The upper body of a toy robot turns on a single upright waist screw; this plate joins the body to it.

- Datum: the waist axis, at the plate's underside. The screw is M3.5, with a 9 mm washer below the plate and an 8 mm disc spring above.
- The body's two side plates stand to left and right, their inner faces 45.4 mm apart. Their front and rear edges are bent inward, with 19.8 mm of flat between the bends, centred 5 mm ahead of the waist axis.
- Each is fixed by two M3.5 screws, 9.5 mm above the datum: one level with the waist axis, one 10 mm ahead of it. Holes are 4.3 mm.
- Worst load: a sideways moment of 576 N mm from a push at the head, without lasting bend.
- A child must be able to fit it either way round.
- 50,000 a year.

Bending beside the washer decides the width. The moment becomes 576/45 = 12.8 N at each side plate, acting about 18 mm from the washer's edge: 230 N mm. A strip 9.5 mm wide in 0.8 mm DC01 would reach about 227 MPa, and this steel can yield from 140. At 19.5 mm wide it is 111 MPa, and that width also takes both side screws and fits the side plates' 19.8 mm flat.

The plate is a shallow channel, 45.4 mm over its flanges, which rise 14.25 mm and have rounded corners. Each has two holes, 10 mm apart.

The waist axis lies level with one of each pair, off the plate's centre. So the web has two holes as well, and the plate fits either way round. It is pierced, notched, flanged and parted in one die.

The model, in build123d:

```python
"""Belt plate. Two holes in each flange, and two in the web, so that it fits either way round.
The origin is the middle of the web's underside; the robot faces -Y, and the waist axis stands at y = 5."""

from build123d import *

PITCH = 10
HOLE = 4.3
SHEET, BEND_R = 0.8, 0.8
STRIP_W = 9.5
FLANGE_HOLE = 9.5  # from the outside of the web
SIDE_X = 23.5
PLATE_W = PITCH + STRIP_W
CROSS_X = SIDE_X - SHEET


def bent_section(*corners):
    """The edge view of a bent strip, on the XZ plane, from the corners of its middle line."""
    with BuildSketch() as section:
        with BuildLine():
            FilletPolyline(*corners, radius=BEND_R + SHEET / 2)
        trace(line_width=SHEET)
    return Plane.XZ * section.sketch


def channel_section(width, height):
    x = (width - SHEET) / 2
    return bent_section((-x, height), (-x, SHEET / 2), (x, SHEET / 2), (x, height))


section = channel_section(2 * CROSS_X, FLANGE_HOLE + STRIP_W)
with BuildPart() as plate:
    extrude(section, amount=PLATE_W, both=True)
    with BuildSketch(Plane.YZ):
        RectangleRounded(PLATE_W, 2 * FLANGE_HOLE + STRIP_W, STRIP_W / 2)
        with Locations((0, FLANGE_HOLE)), GridLocations(PITCH, 0, 2, 1):
            Circle(HOLE / 2, mode=Mode.SUBTRACT)
    extrude(amount=2 * CROSS_X, both=True, mode=Mode.INTERSECT)
    with GridLocations(0, PITCH, 1, 2):
        Hole(HOLE / 2)

result = plate.part
```
